This upright wall closes the right side of a desktop machine's base and carries one guide rail of a sliding head. Depths run back from the machine's front, heights up from the floor, in mm.

- Outer face 266 from the machine's left side. It joins a base pan (top at 18) and two cross walls, with rear faces at depths 308.9 and 425.9. The base ends at 635.
- Rail: 9 wide, depth 385 to 635, centre height 171, M3 holes every 20 from depth 625 forward.
- A drive block, 12 thick and 24 high, passes through at height 138. Its travel takes it from 453 to 615. It must be stopped there, or the guide blocks leave the rail. It can push with 78 N.
- A flat cable beside the block comes forward to 434.
- A sensor looks out at depth 623, height 163.
- Side cover: M4 screws at depths 414 and 623, height 108. Top cover: M3 post at 368, height 180. Lead, 16 hole: 345, height 172.
- The head passes over at height 214.
- 150 a year.

The wall has to be flat for the rail and easy to join to its neighbours. I make it from 1.9 mm DC01 sheet, laser-cut and bent, then spot-welded and powder-coated with the frame. Flanges reaching 20 inward at the bottom and front give the welds their land.

The main slot is 162 x 27, so the 24 high block has 1.5 above and below. Its ends lie exactly at 453 and 615 and act as the stops, which saves separate ones. Ahead of it a window 17 high runs on to 428 and leaves the cable 6. Being lower than the block, it doesn't let the block through.

Four M3 clinch nuts hold the rail, at depths 405, 445, 505 and 625, all on its 20 pitch. The top edge at 187 stays 27 below the passing head. The sensor gets a 4.5 window and a stud 10 ahead of it.

CAD program (CadQuery, mm):

```python
"""Right wall."""

import cadquery as cq

PANEL, LINK = 1.9, 3.04
BEND = 2
PANEL_FOLD = BEND + PANEL
CLEAR = {3: 3.4, 4: 4.5, 5: 5.5}
STANDOFF_HOLE, CLINCH_HOLE = {3: 4.2, 4: 7.1}, {3: 4.2, 4: 5.4, 6: 8.7}
BODY_W = 266
BASE_D = 635
BASE_Z = 15  # height of the feet
LEDGE_Z = 187
PAN_Z = BASE_Z + LINK
GUIDE_Y = 307
CROSS_Y = 424
GUIDE_BACK = GUIDE_Y + PANEL
FLANGE = 20
FLANGE_Z = (40, 160)
COVER_SCREW_RIGHT = (368, 180)
WIRE_HOLE = 16
SIDE_HOLE = (345, 172)
RAIL_Z = 171
RAIL_PITCH = 20
RIGHT_RAIL_SCREWS = [(BASE_D - 10 - RAIL_PITCH * k, RAIL_Z) for k in (0, 6, 9, 11)]
RIGHT_COVER_SCREWS = [(y, 108) for y in (CROSS_Y - 10, BASE_D - 12)]
SHIFT_Z = 138
SHIFT_RANGE = (-135, 15)
NUT_Y = 588
NUT_BRACKET_T = 12
CABLE_WINDOW_Y = 428
CABLE_WINDOW_H = 17
SENSOR_REACH = 10
SENSOR_WINDOW = 4.5
SHIFT_SENSOR = (623, 163)  # the steel body of the rear right guide block covers it over the last 7 of the travel before the rear stop


def folded(workplane, edge, length):
    """Flange with its outer face at edge, bent up into the wall."""
    return (
        workplane.moveTo(BODY_W - FLANGE, edge)
        .hLineTo(BODY_W - PANEL_FOLD)
        .tangentArcPoint((PANEL_FOLD, PANEL_FOLD))
        .vLine(5)
        .hLine(-PANEL)
        .vLine(-5)
        .tangentArcPoint((-BEND, -BEND))
        .hLineTo(BODY_W - FLANGE)
        .close()
        .extrude(length)
    )


def window(y, length, height, radius):
    """Cutter for a window with round corners, centred on y."""
    return (
        cq.Workplane("XY")
        .box(PANEL, length, height)
        .edges("|X")
        .fillet(radius)
        .translate((BODY_W - PANEL / 2, y, SHIFT_Z))
    )


y0, z0 = GUIDE_BACK + PANEL_FOLD, PAN_Z + PANEL_FOLD
front, rear = NUT_Y + SHIFT_RANGE[0], NUT_Y + NUT_BRACKET_T + SHIFT_RANGE[1]

wall = (
    cq.Workplane("XY")
    .box(PANEL, BASE_D - y0, LEDGE_Z - z0, centered=False)
    .translate((BODY_W - PANEL, y0, z0))
)
bottom_flange = folded(
    cq.Workplane("XZ", origin=(0, BASE_D - 10, 0)), PAN_Z, BASE_D - 10 - (GUIDE_Y + FLANGE + 4)
)
front_flange = folded(
    cq.Workplane("XY", origin=(0, 0, FLANGE_Z[0])), GUIDE_BACK, FLANGE_Z[1] - FLANGE_Z[0]
)

result = (
    wall.union(bottom_flange)
    .union(front_flange)
    .cut(window((front + rear) / 2, rear - front, 27, 1))  # its ends stop the nut bracket while the blocks are on their rails
    .cut(window(front, 2 * (front - CABLE_WINDOW_Y), CABLE_WINDOW_H, 4))  # way of the flat cable, which stays 6 behind the window's front end
    .copyWorkplane(cq.Workplane("YZ", origin=(BODY_W, 0, 0)))
    .pushPoints(RIGHT_RAIL_SCREWS)
    .hole(CLINCH_HOLE[3], PANEL)
    .pushPoints([(SHIFT_SENSOR[0] - SENSOR_REACH, SHIFT_SENSOR[1])])
    .hole(3, PANEL)
    .pushPoints([SHIFT_SENSOR])
    .hole(SENSOR_WINDOW, PANEL)
    .pushPoints(RIGHT_COVER_SCREWS)
    .hole(CLEAR[4], PANEL)
    .pushPoints([COVER_SCREW_RIGHT])
    .hole(STANDOFF_HOLE[3], PANEL)
    .pushPoints([SIDE_HOLE])
    .hole(WIRE_HOLE, PANEL)
)
```
